The foot carries one corner of an outdoor docking station, whose floor lies 58 mm above the ground. From the station's centre, the floor has M8 bolts at x 118, y 200 and x 225, y 253, and, at some corners, screws at 188, 165 and 249.5, 136 that a driver must reach from below. Air slots in the floor end at x 99, and others fill x 215 to 253 up to y 215; don't block them, and stay within 280 mm of both centre lines.

M10 anchors hold the foot at x 235, y 155 and 225. On vehicles, M12 bolts 29 mm up hold it instead, through upright faces at y 277 (x 157) and x 138 (y 253). Site conduits of 20 mm may pass toward the middle. On uneven ground two feet carry 57 kg, 280 N each, in rain and road spray. 6,000 a year of this hand.

I fold the foot from one 3 mm steel blank, laser-cut, then zinced and powder-coated against the spray. Two walls rise from the ground plate, on the inner side and at the end. The other two sides stay open, for air to the slots and a spanner to the nut under the end lip.

Each wall ends in a lip under the floor with one M8 hole. The inner lip turns toward the middle and stops at x 102, 3 mm short of the slots; the end lip turns back over the plate to y 238. If one bolt took all 280 N, 21 mm from the wall, about 60 mm of lip would see 65 MPa, far below the steel's 235.

The anchor slots are 24 x 12 mm and the vehicle slots 20 x 13, which gives room to line up. Two 14 mm holes let the driver through. Two 24 x 26 mm knock-outs, each held by two 4 mm bridges, open the inner wall for conduits.

CAD program (CadQuery, mm):

```python
"""Foot."""

import math
import cadquery as cq

X, Y, Z = cq.Vector(1, 0, 0), cq.Vector(0, 1, 0), cq.Vector(0, 0, 1)
BOTH = (1, -1)
CLEAR = {3: 3.4, 4: 4.5, 5: 5.5, 8: 9}  # clearance holes, ISO 273
FOOT_H, FOOT_T, FOOT_IN, FOOT_OUT, FOOT_START, FOOT_END, FOOT_LIP = 58, 3, 138, 276, 123, 277, 39
BATTERY = (151, 98, 95)
BATTERY_AT = (-156, -136)
SUPPLY, SUPPLY_AT = (250, 112, 41), (85, -131)


def at_x(x):
    """Sketch plane (y, z); its normal is +x."""
    return cq.Workplane("YZ", origin=(x, 0, 0))


def at_y(y):
    """Sketch plane (x, z); its normal is -y."""
    return cq.Workplane("XZ", origin=(0, y, 0))


def at_z(z):
    return cq.Workplane("XY", origin=(0, 0, z))


def flange(start, end, out, up, reach, t):
    """A square bend of inside radius t on the edge start-end of a plate's outer face; it turns from out to up, and reaches so far from that face.

    The edge runs along out x up.
    """
    length = (cq.Vector(end) - cq.Vector(start)).Length
    c = math.sqrt(0.5)
    return (
        cq.Workplane(cq.Plane(origin=start, xDir=out, normal=out.cross(up)))
        .moveTo(0, 0)
        .threePointArc((2 * t * c, 2 * t * (1 - c)), (2 * t, 2 * t))
        .lineTo(2 * t, reach)
        .lineTo(t, reach)
        .lineTo(t, 2 * t)
        .threePointArc((t * c, 2 * t - t * c), (0, t))
        .close()
        .extrude(length)
    )


FOOT_BOLTS = [(118, 200), (225, 253)]

t = FOOT_T
web, end, top = FOOT_IN + 2 * t, FOOT_END - 2 * t, FOOT_H - 2 * t

foot = (
    cq.Workplane("XY", origin=(web, FOOT_START, 0))
    .box(FOOT_OUT - web, end - FOOT_START, t, centered=False)
    .edges("|Z").edges(">X").edges("<Y")
    .fillet(8)
)
foot = (
    foot
    .union(flange((web, FOOT_START, 0), (web, end - t, 0), -X, Z, top, t))
    .union(flange((FOOT_IN + t, end - t, top), (FOOT_IN + t, FOOT_START, top), Z, -X, FOOT_LIP, t))
    .union(flange((web + t, end, 0), (FOOT_OUT, end, 0), Y, Z, top, t))
    .union(flange((web + t, FOOT_END, top), (FOOT_OUT - 8, FOOT_END, top), Z, -Y, FOOT_LIP, t))
    .union(
        cq.Workplane("XY", origin=(FOOT_IN, FOOT_END - t, 3 * t))
        .box(web + t - FOOT_IN, t, top - 4 * t, centered=False)
    )
)

# Slots for the vehicle mount
foot = foot.cut(at_y(FOOT_END).center(157, 29).slot2D(20, 13).extrude(t))
foot = foot.cut(at_x(FOOT_IN).center(253, 29).slot2D(20, 13).extrude(t))

# Knock-outs for the site's conduits; 26 high so that they clear the bends
cut = [(2, 13), (12, 13), (12, -13), (2, -13), (2, -10), (9, -10), (9, 10), (2, 10)]
for y in (171, 224):
    for s in BOTH:
        foot = foot.cut(at_x(FOOT_IN).polyline([(y + s * u, 29 + v) for u, v in cut]).close().extrude(t))
foot = foot.cut(at_x(FOOT_IN).pushPoints([(143, z) for z in (23, 36)]).circle(4 / 2).extrude(t))

# Slots for M10 anchors
foot = foot.cut(at_z(0).pushPoints([(235, y) for y in (155, 225)]).slot2D(24, 12).extrude(t))
foot = foot.cut(at_z(FOOT_H - t).pushPoints(FOOT_BOLTS).circle(CLEAR[8] / 2).extrude(t))

# The driver's way to a screw of the supply and one of the battery's strap
ways = [
    (SUPPLY_AT[0] + SUPPLY[0] / 2 - 22, -SUPPLY_AT[1] + SUPPLY[1] / 2 - 22),
    (-BATTERY_AT[0] + BATTERY[0] / 2 + 18, -BATTERY_AT[1]),
]
foot = foot.cut(at_z(0).pushPoints(ways).circle(14 / 2).extrude(t))

result = foot
```
